- This part lies buried in the rubber roof of a vacuum suction pad and carries the pad's pull into four screws.
- Datum: the pad's centre line and this part's top face, which lies 2 mm under the rubber's top.
- Rubber collar: 64 across. The part needs cover all round, and the rubber must not tear away from it.
- Centre: an 8 mm air hole in the rubber, which must stay lined with rubber.
- Screws: four M4 x 8 on a 34 circle, at 45 degrees to the main axes. Their 7 mm heads bear from below at 1 N m, and at least 5 mm of thread must project above datum.
- Bosses: aluminium, contact faces 6.2 across, press on the top at each screw.
- A sealing bead 1 mm wide, on a 42.8 circle in the rubber above, needs firm backing all round.
- Pull: up to 427 N, entering near the rim.
- Yearly need: 3,000.

Bending sets the thickness. With 427 N at the rim, 13 mm outside the screw circle, the eight webs between the holes (about 54 mm in all) see an average of about 100 MPa at 2.5 mm. At 1.5 mm it would be about 275 MPa, too much for soft steel sheet. The screws still project 5.5 mm.

The outside is 60, which leaves 2 mm of rubber at the collar. The 16 mm bore leaves a 4 mm rubber lining round the air hole.

Four 7.5 mm holes between the screws let the rubber key through. They end at a radius of 20.75, just inside the bead at 20.9, so the bead has steel behind it everywhere.

DC01 strip is stamped. The screw holes are 4.5 mm, with mouths coined to 5.1 on the heads' side in the same stroke; they lead the screws in and leave a flat seat. Tumbling removes burrs that would cut the rubber, and phosphate gives the bond its base.

CAD program (FreeCAD, mm):

```python
"""Fixing ring. The origin is the middle of the underside, on which the screws' heads bear."""

import math

import FreeCAD as App
import Part
from FreeCAD import Vector

SCREW_COUNT, SCREW_CIRCLE_D, SCREW_START = 4, 34, 45
RING_D, RING_T, RING_BORE_D = 60, 2.5, 16
KEY_HOLE_D = 7.5  # between the screws and inside the bead; the rubber keys through these
SCREW_HOLE_D, SCREW_HOLE_MOUTH_D = 4.5, 5.1  # ISO 273 medium; the coined mouth leads the screw in and leaves a flat seat for its head


def polar_places(start):
    angles = [math.radians(start + i * 360 / SCREW_COUNT) for i in range(SCREW_COUNT)]
    return [Vector(math.cos(a), math.sin(a), 0) * (SCREW_CIRCLE_D / 2) for a in angles]


def screw_places():
    return polar_places(SCREW_START)


def key_places():
    return polar_places(SCREW_START - 180 / SCREW_COUNT)


ring = Part.makeCylinder(RING_D / 2, RING_T)
ring = ring.cut(Part.makeCylinder(RING_BORE_D / 2, RING_T))
for place in key_places():
    ring = ring.cut(Part.makeCylinder(KEY_HOLE_D / 2, RING_T, place))

mouth_depth = (SCREW_HOLE_MOUTH_D - SCREW_HOLE_D) / 2  # 90 degree countersink
for place in screw_places():
    ring = ring.cut(Part.makeCylinder(SCREW_HOLE_D / 2, RING_T, place))
    ring = ring.cut(Part.makeCone(SCREW_HOLE_MOUTH_D / 2, SCREW_HOLE_D / 2, mouth_depth, place))

result = ring.removeSplitter()
Part.show(result)
```
